Terminals on a strip slide over this part from the left to the crimping anvils. Datum: ram axis x = y = 0, rear positive; tool seat z = 0.

The tool body offers a deck at z 26, x −66 rightward and back to y 24.4, with M4 threads at (−34, −5) and (−34, 6), and 3 mm pins 2 mm proud at (−48.5, −11) and (−48.5, 19). The setter moves the part 1 mm forward or back. The strip's underside runs at z 33; its carrier's front edge is at y −15. The anvils start at x −15. A feed finger 1.2 wide dips 0.75 below the strip at y −13, x −46 to −25; its holder has a slot, in which the setter moves it forward or back with the strip.

Attached parts: a cover, M4 at x −115, −104 and −35, y 18; on the front, at z 29.5, a rail, M3 at x −74, −57, −40 and −23, and a brake, M3 at −117.5 and −84.5. 600 a year.

Deck and strip fix the thickness at 7 mm. The rest is a flat bar of C45, milled, as the strip rubs along it all day. It runs from x −122, past the last cover screw, to −16, 1 mm short of the anvils. Its front edge is at y −15.15, which gives the carrier 0.15 mm of play against the rail; its back is at y 23, so it can still move 1 mm on the deck.

The two fixing screws stand in slots with 2 mm of travel, their heads sunk 4.5 mm so the strip passes over them. A groove 3.1 mm wide across the underside runs on the two pins and keeps the track square while it is set. On top, a groove 40 mm long, 2.5 wide and 1.2 deep gives the finger's tip room over its whole path. It leaves 0.65 mm on each side of the finger, less than the track's 1 mm, so the finger must be set along with the track. The entry edge has a 2 mm radius, so that the strip does not catch.

The part in FreeCAD (millimetres):

```python
"""Track."""

import FreeCAD as App
import Part
from FreeCAD import Vector

CLEAR = {3: 3.4, 4: 4.5, 5: 5.5, 6: 6.6, 8: 9, 10: 11}
COUNTERBORE = {3: 6, 4: 7.5, 5: 9.5, 6: 10.5}
SMALL_PIN_FREE = 3.1
TRACK_Z = 26
STRIP_Z = 33
PITCH = 10
CARRIER_Y = (-15, -11)
STRIP_PLAY = 0.15
FEED_Y = sum(CARRIER_Y) / 2
TRACK_X, TRACK_Y, TRACK_SCREWS = (-122, -16), (CARRIER_Y[0] - STRIP_PLAY, 23), [(-34, -5), (-34, 6)]
TRACK_PINS = [(-48.5, y) for y in (-11, 19)]
TRACK_GROOVE = 2.5
TRACK_ROUND, TRACK_SINK, TRACK_TRAVEL, TRACK_TAPPED, FINGER_GROOVE = 2, 4.5, 2, 9, (40, 2.5, 1.2)
RAIL_SCREW_X = [-74 + 17 * k for k in range(4)]
TRACK_MID = (TRACK_Z + STRIP_Z) / 2
COVER_SCREWS = [(x, 18) for x in (-115, -104, -35)]
DRAG_X = -101
DRAG_EAR = 16.5
FED_HOLE = -3 * PITCH
Y, Z = Vector(0, 1, 0), Vector(0, 0, 1)


def both(half, middle=0):
    return middle - half, middle + half


def slots(length, width, places, span, angle=0):
    """Upright slots over a span of Z."""
    r = width / 2
    h = length / 2 - r
    wire = Part.Wire([
        Part.LineSegment(Vector(-h, -r, 0), Vector(h, -r, 0)).toShape(),
        Part.Arc(Vector(h, -r, 0), Vector(h + r, 0, 0), Vector(h, r, 0)).toShape(),
        Part.LineSegment(Vector(h, r, 0), Vector(-h, r, 0)).toShape(),
        Part.Arc(Vector(-h, r, 0), Vector(-h - r, 0, 0), Vector(-h, -r, 0)).toShape(),
    ])
    slot = Part.Face(wire).extrude(Z * (span[1] - span[0]))
    slot.rotate(Vector(0, 0, 0), Z, angle)
    return [slot.translated(Vector(x, y, span[0])) for x, y in places]


def block(xs, ys, zs):
    return Part.makeBox(xs[1] - xs[0], ys[1] - ys[0], zs[1] - zs[0], Vector(xs[0], ys[0], zs[0]))


def drill(d, axis, depth, points):
    return [Part.makeCylinder(d / 2, depth, point, axis) for point in points]


def track_slots(width, span):
    """The track is set forward or back in them, for the length of the cut-off tab"""
    return slots(width + TRACK_TRAVEL, width, TRACK_SCREWS, span, 90)


track = block(TRACK_X, TRACK_Y, (TRACK_Z, STRIP_Z))
track = track.makeFillet(TRACK_ROUND, [
    e for e in track.Edges
    if abs(e.CenterOfMass.x - TRACK_X[0]) < 1e-4 and abs(e.CenterOfMass.z - STRIP_Z) < 1e-4
])
track = track.cut(slots(*FINGER_GROOVE[:2], [(FED_HOLE - PITCH, FEED_Y)], (STRIP_Z - FINGER_GROOVE[2], STRIP_Z)))  # room for the finger's tip
track = track.cut(track_slots(CLEAR[4], (TRACK_Z, STRIP_Z)))
track = track.cut(track_slots(COUNTERBORE[4], (STRIP_Z - TRACK_SINK, STRIP_Z)))
track = track.cut(block(both(SMALL_PIN_FREE / 2, TRACK_PINS[0][0]), TRACK_Y, (TRACK_Z, TRACK_Z + TRACK_GROOVE)))
track = track.cut(drill(4, Z, STRIP_Z - TRACK_Z, [Vector(x, y, TRACK_Z) for x, y in COVER_SCREWS]))
track = track.cut(drill(3, Y, TRACK_TAPPED, [Vector(x, TRACK_Y[0], TRACK_MID) for x in (*RAIL_SCREW_X, *both(DRAG_EAR, DRAG_X))]))

result = track
Part.show(result)
```
